A bathroom vanity stands on four corner posts that carry its stone counter. This is the post for the two rear corners. Heights are from its lower end, set-backs from its two outer faces.

1. The counter rests on its top, at 760 mm.
2. On each inner face a top rail, 25 mm thick and 48 mm high, ends flush with the post's top and outer face. Its underside has a groove 7 mm deep for the top edge of the panel in item 4.
3. On each inner face a shelf rail, 25 x 44 mm, ends with its underside at 62 mm, set back 12 mm.
4. Each inner face also takes a glued 12 mm panel, standing from 350 to 712 mm. Its edge has a tongue 9 mm thick and 6 mm long, from 364 to 698 mm, set back 8 mm.
5. A bought foot screws into the lower end. Its insert is 20 mm long, 13 mm over the thread, and asks for an 11.5 to 12 mm pilot; the stud reaches 30 mm up.
6. Worst load is 1,150 N downwards, in a damp room.
7. 2,000 a year.

The load is small for any sensible timber: 1,150 N on 60 x 60 mm is 0.3 MPa. The joints set the size. I give each rail two 8 mm dowels in holes 21 mm deep. At the shelf rails the holes from the two faces lie 24.5 mm in from the outer faces, and in a 60 mm post they miss each other by 14.8 mm. A 50 mm post would leave 0.7 mm.

Planed oak, sawn to 760 mm, suits the damp once varnished. Each inner face gets one routed groove, 9.2 mm wide for the 9 mm tongue and 7 mm deep, so the tongue never bottoms. The cutter leaves round ends; the groove runs 10 mm past the tongue at each end, and the panel's body still covers it by 4 mm.

The foot's pilot is 11.5 mm and 40 mm deep, which leaves 10 mm above the stud. Its end stays 31 mm below the nearest dowel hole. The long edges are rounded to 2 mm.

CAD program (OpenSCAD, mm):

```openscad
// Rear post. Its outer faces lie on x = 0 and y = 0; z counts from the floor, 8 mm below its lower end.

$fn = 96;
EPS = 0.01;

POST = 60;
POST_L = 760;
POST_R = 2;
LIFT = 8;  // the foot, screwed right in, holds the post this far off the floor
FRAME_Z = LIFT + POST_L;
RAIL_H = 48;
RAIL_T = 25;
RAIL_Z = FRAME_Z - RAIL_H;
CASE_Z = LIFT + 350;
PANEL_IN = 8;
TONGUE = 6;
TONGUE_T = 9;
PLAY = 0.2;
GROOVE_W = TONGUE_T + PLAY;
GROOVE_DEEP = TONGUE + 1;
GROOVE_AT = [PANEL_IN + TONGUE_T / 2, (CASE_Z + RAIL_Z) / 2];
GROOVE_L = RAIL_Z - CASE_Z - 8;
SHELF_Z = LIFT + 124;
SHELF_RAIL_H = 44;
SHELF_RAIL_IN = 12;
SLAT_T = 18;
SLAT_Z = SHELF_Z - SLAT_T;
SHELF_RAIL_Z = SLAT_Z - SHELF_RAIL_H;
DOWEL_D = 8;
DOWEL_L = 40;
DOWEL_PITCH = 18;
DOWEL_DEEP = DOWEL_L / 2 + 1;
TOP_DOWELS = [for (s = [-1, 1]) [RAIL_T / 2, (RAIL_H + GROOVE_DEEP + s * DOWEL_PITCH) / 2]];
SHELF_DOWELS = [for (s = [-1, 1]) [RAIL_T / 2, (SHELF_RAIL_H + s * DOWEL_PITCH) / 2]];
POST_DOWELS = concat(
    [for (d = TOP_DOWELS) [0, RAIL_Z] + d],
    [for (d = SHELF_DOWELS) [SHELF_RAIL_IN, SHELF_RAIL_Z] + d]
);
INSERT_PILOT = 11.5;
INSERT_DEEP = 40;
POST_FACES = [  // rotation, origin
    [[90, 0, 90], [POST, 0, 0]],
    [[90, 0, 0], [0, POST, 0]]
];

module blank() {
    translate([0, 0, LIFT])
        linear_extrude(POST_L)
            offset(r = POST_R) offset(delta = -POST_R)
                square(POST);
}

module dowels() {
    for (at = POST_DOWELS)
        translate(at)
            cylinder(d = DOWEL_D, h = 2 * DOWEL_DEEP, center = true);
}

module groove() {
    translate(GROOVE_AT)
        linear_extrude(2 * GROOVE_DEEP, center = true)
            hull()
                for (s = [-1, 1])
                    translate([0, s * (GROOVE_L - GROOVE_W) / 2])
                        circle(d = GROOVE_W);
}

module insert() {
    translate([POST / 2, POST / 2, LIFT - EPS])
        cylinder(d = INSERT_PILOT, h = INSERT_DEEP + EPS);
}

difference() {
    blank();
    for (face = POST_FACES)
        translate(face[1])
            rotate(face[0]) {
                dowels();
                groove();
            }
    insert();
}
```
